Join a small gearmotor to the lead screw of a rover's gripper. One a year.

Measure along the common axis from the screw's end, toward the motor.
- Screw: a 6 mm journal with a flat 0.5 mm deep, from -9 to 0.
- Motor shaft: 6 mm, beginning at +1, with a flat 0.5 mm deep from there to +15.
- A bearing block ends at -13. The motor's bracket starts at +17, but its screw heads reach back to +13.5, close round the axis. Across the axis there is a free radius of 15 mm.

The peak torque is 0.24 N m, in both directions, and the motor stalls against stops each time it finds its zero. Bracket and block line the shafts up. The motor has to come off with a hex key alone, and nothing may stick out to catch the lead that hangs close by.

The shafts have the same diameter and are held in line, so a rigid sleeve is enough. It is 22 mm long and covers 9 mm of the screw and 12 mm of the motor's shaft. It stays 4 mm clear of the bearing block and 0.5 mm clear of the motor's screw heads.

The torque is small: 0.24 N m on a 3 mm radius is 80 N. One M4 set screw on each flat carries it in both directions, and the motor is freed by loosening one screw. The holes are 5 mm from each end, on the same side, so one key reaches both.

The outside is 16 mm, which gives 5 mm of thread. A 5 mm set screw standing on the flat ends 7.5 mm from the axis, below the surface, and catches nothing.

It is turned from 6061 bar, with the bore reamed to 6 mm so that both shafts sit without wobble, and the edges chamfered.

CAD program (build123d, mm):

```python
"""Coupling. Two set screws bear on the flats of gearmotor and lead screw.

z runs toward the motor; z = 0 is the sleeve's end on the screw, at -9 from the screw's end.
"""

from build123d import *

SMALL_MOTOR = dict(cans=[(25, 28), (24, 30), (22, 8)], pilot=10, screws=(3, 17, 2), shaft=(6, 20))
COUPLING = (16, 22, 72)  # diameter, length, distance from the gripper's middle (not used here)
DOWN = (Align.CENTER, Align.CENTER, Align.MAX)
Y = Vector(0, 1, 0)


def facing(point, way):
    """A place whose z points that way: the mouth of a hole, or the seat of a screw's head."""
    return Plane(Vector(point), z_dir=Vector(way)).location


def half_section(*corners):
    """A sketch to revolve, through corners (diameter, z), or (diameter, z, chamfer)."""
    with BuildSketch(Plane.XZ) as sketch:
        Polygon(*[(c[0] / 2, c[1]) for c in corners], align=None)
        for d, z, size in (c for c in corners if len(c) > 2):
            chamfer(sketch.vertices().sort_by_distance((d / 2, z, 0))[0], size)
    return sketch.sketch


def drill(mouths, d, depth, lead_in=0):
    with Locations(*mouths):
        Cylinder(d / 2, depth, align=DOWN, mode=Mode.SUBTRACT)
        if lead_in:
            Cone(d / 2, d / 2 + lead_in, lead_in, align=DOWN, mode=Mode.SUBTRACT)


def sleeve(d, bore, length, lead_in=0.3):
    with BuildPart() as part:
        revolve(half_section((bore, 0, lead_in), (d, 0, lead_in), (d, length, lead_in), (bore, length, lead_in)), Axis.Z)
    return part.part


d, length, _ = COUPLING
with BuildPart() as coupling:
    add(sleeve(d, SMALL_MOTOR["shaft"][0], length))
    drill([facing((0, d / 2, z), Y) for z in (5, length - 5)], 4, d / 2)

result = coupling.part
```
